Two lead screws set a conveyor's width. Behind each stands an end support: one carries the stepper motor, the other a ball bearing. A single part should serve both places, 600 a year in all.

Datum: the base's top face, the screw's axis 79 mm above it, and the rear end of the motor's coupling.

- Motor: NEMA 17 face, 22 mm pilot, four M3 holes 31 mm square, shaft 24 mm long. The shaft must enter the coupling by at least 10 mm.
- Bearing: 8 x 22 x 7, on a journal that ends 10 mm behind the datum. It floats, with no thrust.
- The conveyor's guide carriage stops against the support's front, which must be 1 mm behind the datum. The motor can push 330 N, low down, within 28 mm of the base.
- At one place an M8 sensor looks forward, 34 mm above the base.

The motor's pilot and the bearing's outer ring are both 22 mm, so one bore can hold either. I bore it from the rear, 11 mm deep, and leave a 1 mm lip with a 19.5 mm hole, against which the bearing sits.

The shaft sets the thickness. With the front face 1 mm behind the coupling, a 12 mm plate puts the motor's face at 13, and 11 mm of shaft enters the coupling. Four 3.4 mm holes take the motor's screws from the front.

Loads are small and the bore must stand square to the foot, so it is milled from 6061-T6. The column is 46 mm wide. The foot spreads to 88 mm and is 14 high, with two M5 screws 70 apart; the carriage pushes low down, so it hardly bends the column. Both copies get the sensor's 8 mm hole.

The part in FreeCAD (millimetres):

```python
"""Tail post. Heights are from the floor: the base's top face is z = 716, and the screw's axis x = 0, z = 795.
The rear end of the motor's coupling is y = 255, and +y points to the rear."""

import FreeCAD as App
import Part
from FreeCAD import Vector

CLEAR = {3: 3.4, 4: 4.5, 5: 5.5, 6: 6.6, 8: 9, 10: 11, 12: 13.5}  # ISO 273
B608 = (8, 22, 7)
LEAD_IN = 0.5


def grid(us, vs):
    return [(u, v) for u in us for v in vs]


def both(v, about=0):
    return (about - v, about + v)


def middle(span):
    return (span[0] + span[1]) / 2


BASE_TOP = 716
WIDTH_SCREW_Z = 795
TAIL_POST_Y = (256, 268)
TAIL_POST_SCREWS = grid(both(35), [middle(TAIL_POST_Y)])
WIDTH_SWITCH_Z = 750
NEMA17_SCREWS = grid(both(15.5), both(15.5))  # NEMA 17 face, 22 pilot


def point(axis, at, uv):
    return {"X": Vector(at, uv[0], uv[1]), "Y": Vector(uv[0], at, uv[1]), "Z": Vector(uv[0], uv[1], at)}[axis]


def mirrored(half):
    """A closed outline from its right half."""
    return half + [(-u, v) for u, v in reversed(half)]


def prism(axis, span, corners):
    """Extrudes an outline along an axis, over a span."""
    points = [point(axis, span[0], c) for c in corners + corners[:1]]
    return Part.Face(Part.makePolygon(points)).extrude(point(axis, span[1] - span[0], (0, 0)))


def bore(axis, span, points, d):
    way = point(axis, 1, (0, 0))
    return [Part.makeCylinder(d / 2, span[1] - span[0], point(axis, span[0], p), way) for p in points]


def seat(axis, span, points, d):
    """A fitting bore with a lead-in chamfer at its mouth, span[0]."""
    depth = abs(span[1] - span[0])
    way = point(axis, 1 if span[1] > span[0] else -1, (0, 0))
    tools = []
    for p in points:
        mouth = point(axis, span[0], p)
        tools.append(Part.makeCylinder(d / 2, depth, mouth, way))
        tools.append(Part.makeCone(d / 2 + LEAD_IN, d / 2, LEAD_IN, mouth, way))
    return tools


lug = BASE_TOP + 14
post = prism("Y", TAIL_POST_Y, mirrored([(44, BASE_TOP), (44, lug), (23, lug), (23, WIDTH_SCREW_Z + 23)]))

# The upright's corners, at its top and where it meets the lugs
corners = [
    e for e in post.Edges
    if abs(abs(e.CenterOfMass.x) - 23) < 0.01 and abs(e.CenterOfMass.y - middle(TAIL_POST_Y)) < 0.01
]
post = post.makeFillet(5, corners)

holes = seat("Y", (TAIL_POST_Y[1], TAIL_POST_Y[0] + 1), [(0, WIDTH_SCREW_Z)], B608[1])
holes += bore("Y", TAIL_POST_Y, [(0, WIDTH_SCREW_Z)], 19.5)
holes += bore("Y", TAIL_POST_Y, [(x, WIDTH_SCREW_Z + z) for x, z in NEMA17_SCREWS], CLEAR[3])
holes += bore("Z", (BASE_TOP, lug), TAIL_POST_SCREWS, CLEAR[5])
holes += bore("Y", TAIL_POST_Y, [(0, WIDTH_SWITCH_Z)], 8)
for hole in holes:
    post = post.cut(hole)

result = post.removeSplitter()
Part.show(result)
```
